Two members run across the body of a field robot and join its left and right wheel arches; 60 are needed a year. Taking the middle of the member's axis as datum, it ends at 12 mm thick, 60 mm wide aluminium end plates whose inner faces lie 242 mm to each side. A battery cradle rests on top, 30 mm above the axis, held by M5 screws from above at 90 mm to each side. A fuse shelf is held the same way at 210 mm, on the robot's left only; its foot reaches 30 mm to each side of the screw. All these screws lie 10 mm from the axis, toward the robot's middle. The tray floor is 36 mm below the axis, and the cradle's side is 34 mm from it. When the robot stands on two diagonal wheels, one member may have to take 524 Nm of bending. The battery weighs 16 kg and shakes at up to 5 g.

Bending of 524 Nm decides the section. A square tube of 60 × 60 × 5 mm has a section modulus of 18,600 mm³, so it bears 28 MPa, or about 30 MPa at a screw hole. That leaves room for the loss of strength beside the end welds. It also puts the top face at the 30 mm that the cradle needs, and clears the floor by 6 mm and the cradle's side by 4 mm.

It is stock 6061-T6 tube, sawn square to 484 mm and welded to the end plates. Both ends have a 4 mm × 45° bevel all round the outside, which the weld fills, and the weld on top is dressed flush. A 5 mm fillet has no room: the tube's sides are flush with the plates' edges, and on top the fuse shelf's foot ends 2 mm from the plate, so it would sit on the fillet. At 4 mm deep the weld bears 33 MPa in bending, and 6061-T6 still yields only at about 105 MPa beside a weld.

The 5 mm wall gives an M5 thread six turns, so the cradle and shelf screws go straight into it without nuts that nobody could reach. Only the top wall is drilled.

The fuse shelf uses one side only, but I drill 210 mm on both. The rear member is the front one turned round, and a single part then fits both places.

CAD program (CadQuery, mm):

```python
"""Cross tube. Carries the body across from arch to arch"""

import cadquery as cq

CROSS_Y = 130
TRAY_X = 257
WALL_T = 2
CROSS_W = 60
CROSS_WALL = 5
WELD_BEVEL = 4
UPRIGHT_T = 12
TRAY_PLAY = 1
PAD_X = TRAY_X - WALL_T - TRAY_PLAY
UPRIGHT_X = PAD_X - UPRIGHT_T
STRAP_X = 90
CRADLE_SCREW_Y = 120
FUSE_SHELF_X = 210
CRADLE_HOLES = [(side * x, CROSS_Y - CRADLE_SCREW_Y) for x in (STRAP_X, FUSE_SHELF_X) for side in (-1, 1)]


def holes(plane, points, d, depth):
    """Plain holes along the plane's normal."""
    return cq.Workplane(plane).pushPoints(points).circle(d / 2).extrude(depth)


result = (
    cq.Workplane("XY")
    .box(2 * UPRIGHT_X, CROSS_W, CROSS_W)
    .faces("<X or >X")
    .edges()
    .chamfer(WELD_BEVEL)  # filled by the end welds; dressed flush on top, under the fuse shelf's foot
    .cut(cq.Workplane("XY").box(2 * UPRIGHT_X, CROSS_W - 2 * CROSS_WALL, CROSS_W - 2 * CROSS_WALL))
    .cut(holes("XY", CRADLE_HOLES, 5, CROSS_W))
)
```
